The head of an indoor snake robot needs a front piece that joins its two chassis plates and carries a swivel castor; only one is made a year. With x forward from the head's joint axis and z up from the lower plate's top face, the upper plate is 5 mm thick with its underside at z = 19 and ends at x = 59.8, both plates share 4 mm dowels at (48, ±19), M4 screws come up at (58, ±14) and down at (48, ±29), and the 5 mm lower plate ends at x = 72. The castor has an M6 stem 8 mm long at x = 96 and its collar bears at z = -5, sensor leads with their plugs rise at (66.5, -29.5), a motor screw's access hole reaches x = 40, and someone may lift the nose with 137 N.

The castor's thread sets the depth of the nose. The tongue runs from z = -5 to z = 10, which gives 15 mm: 9.6 mm of M6 thread, a 12 mm core hole and 3 mm of solid metal above. It is 44 mm wide and reaches x = 116, so it is also the handle.

Lifting there bends the root by 137 N x 37 mm = 5 N m. Tongue and cross bar meet only from z = 2 to z = 10, and a section of 44 x 8 mm then bears 11 MPa. That is still little, so strength doesn't call for the 7075-T6 it is milled from. Behind the tongue stands an 80 mm cross bar, and behind that a ledge between the plates, which starts at x = 42 to clear the motor screws.

The 5.5 mm root fillets would run out to a knife edge below the cross bar, where there is no bar behind them. They are cut off there in a land of 1.3 mm. A 10 mm hole through the bar lets leads and plugs pass.

The model, in CadQuery:

```python
"""Nose link. x and y are the brief's, but z counts from the floor: the lower plate's top face lies at z = 43.
The lower plate is called wing plate here, and the upper one deck."""

import math
import cadquery as cq

LEAD_IN = 0.3
PLATE, WING_Z, GAP = 5, 38, 19
WING_TOP = WING_Z + PLATE
DECK_Z = WING_TOP + GAP
DECK_TOP = DECK_Z + PLATE
BODY_W, FRONT_X = 80, 60  # width of deck and cross bar; the bar's rear face
CORNER_R = 2
BAR_X = 79  # its front face
LEDGE_X, LEDGE_W = 42, 66
PAD_X, PAD_W, PAD_H = 64, 48, 2  # stands on the wing plate
TONGUE_T, ROOT_R = 8, 5.5  # the nose meets the cross bar over the height TONGUE_T
WAY_D, WAY_X, WAY_Y = 10, 66.5, -29.5  # the sensors' leads and plugs come up through the cross bar
LINK_Z = WING_TOP + PAD_H
TONGUE_TOP = LINK_Z + TONGUE_T
NOSE_X, NOSE_W, CASTOR_X = 116, 44, 96
NOSE_THREAD, NOSE_DRILL, NOSE_CORE = 9.6, 12, 5  # M6 for the nose castor
DOWEL_D = 4
DOWELS = [(48, 19), (48, -19)]
WING_SCREWS = [(58, 14), (58, -14)]
DECK_SCREWS = [(48, 29), (48, -29)]
LINK_THREAD, LINK_DRILL, TAP_DRILL = 11, 14, 3.3  # depths of the M4 threads and of their core holes
STEM_D = 6


def both_sides(half):
    """The corners of an outline that is symmetric about x, from those of its left half."""
    return [*half, *[(x, -y) for x, y in reversed(half) if y]]


def round_edges(part, diameter):
    """The full circles of this diameter."""
    return part.edges("%CIRCLE").filter(lambda e: abs(e.Length() - math.pi * diameter) < 1e-3)


def from_above(z):
    return cq.Workplane("XY", origin=(0, 0, z))


def from_below(z):
    return cq.Workplane(cq.Plane(origin=(0, 0, z), xDir=(1, 0, 0), normal=(0, 0, -1)))


half = [
    (NOSE_X, NOSE_W / 2),
    (BAR_X, NOSE_W / 2),
    (BAR_X, BODY_W / 2),
    (FRONT_X, BODY_W / 2),
    (FRONT_X, LEDGE_W / 2),
    (LEDGE_X, LEDGE_W / 2),
]
link = from_above(WING_Z).polyline(both_sides(half)).close().extrude(DECK_TOP - WING_Z)
for x, y, radius in (
    (BAR_X, NOSE_W / 2, ROOT_R),
    (FRONT_X, LEDGE_W / 2, ROOT_R),
    (BAR_X, BODY_W / 2, 1),
    (FRONT_X, BODY_W / 2, 1),
    (LEDGE_X, LEDGE_W / 2, CORNER_R),
    (NOSE_X, NOSE_W / 2, CORNER_R),
):
    link = (
        link.edges("|Z")
        .filter(lambda e: abs(e.Center().x - x) + abs(abs(e.Center().y) - y) < 0.01)
        .fillet(radius)
    )

side = (
    cq.Workplane("XZ")
    .moveTo(LEDGE_X, LINK_Z)
    .lineTo(BAR_X, LINK_Z)  # for the wing plate
    .lineTo(BAR_X, WING_Z)
    .lineTo(NOSE_X, WING_Z)
    .lineTo(NOSE_X, TONGUE_TOP)
    .lineTo(BAR_X, TONGUE_TOP)  # over the tongue
    .lineTo(BAR_X, DECK_TOP)
    .lineTo(FRONT_X, DECK_TOP)
    .lineTo(FRONT_X, DECK_Z)
    .lineTo(LEDGE_X, DECK_Z)  # for the deck
    .close()
    .extrude(BODY_W, both=True)
)
pad = cq.Workplane("XY", origin=(LEDGE_X, 0, WING_TOP)).box(
    PAD_X - LEDGE_X, PAD_W, PAD_H, centered=(False, True, False)
)
link = link.intersect(side).union(pad)

link = link.copyWorkplane(from_above(DECK_Z)).pushPoints(DOWELS).hole(DOWEL_D)
link = round_edges(link, DOWEL_D).chamfer(LEAD_IN)
link = link.copyWorkplane(from_above(DECK_TOP)).pushPoints([(WAY_X, WAY_Y)]).hole(WAY_D)
link = round_edges(link, WAY_D).chamfer(LEAD_IN)
link = (
    link.copyWorkplane(from_above(DECK_Z))
    .pushPoints(DECK_SCREWS)
    .cboreHole(TAP_DRILL, 4, LINK_THREAD, LINK_DRILL)
    .copyWorkplane(from_below(WING_TOP))
    .pushPoints(WING_SCREWS)
    .cboreHole(TAP_DRILL, 4, LINK_THREAD, LINK_DRILL)
)

# under the cross bar the root fillets end in a land, in line with the pad
lands = (
    cq.Workplane("XY", origin=(BAR_X, 0, WING_Z))
    .rarray(1, PAD_W + ROOT_R, 1, 2)
    .box(2 * ROOT_R, ROOT_R, LINK_Z - WING_Z, centered=(True, True, False))
)
link = (
    link.cut(lands)
    .copyWorkplane(from_below(WING_Z))
    .pushPoints([(CASTOR_X, 0)])
    .cboreHole(NOSE_CORE, STEM_D, NOSE_THREAD, NOSE_DRILL)
)

result = link
```
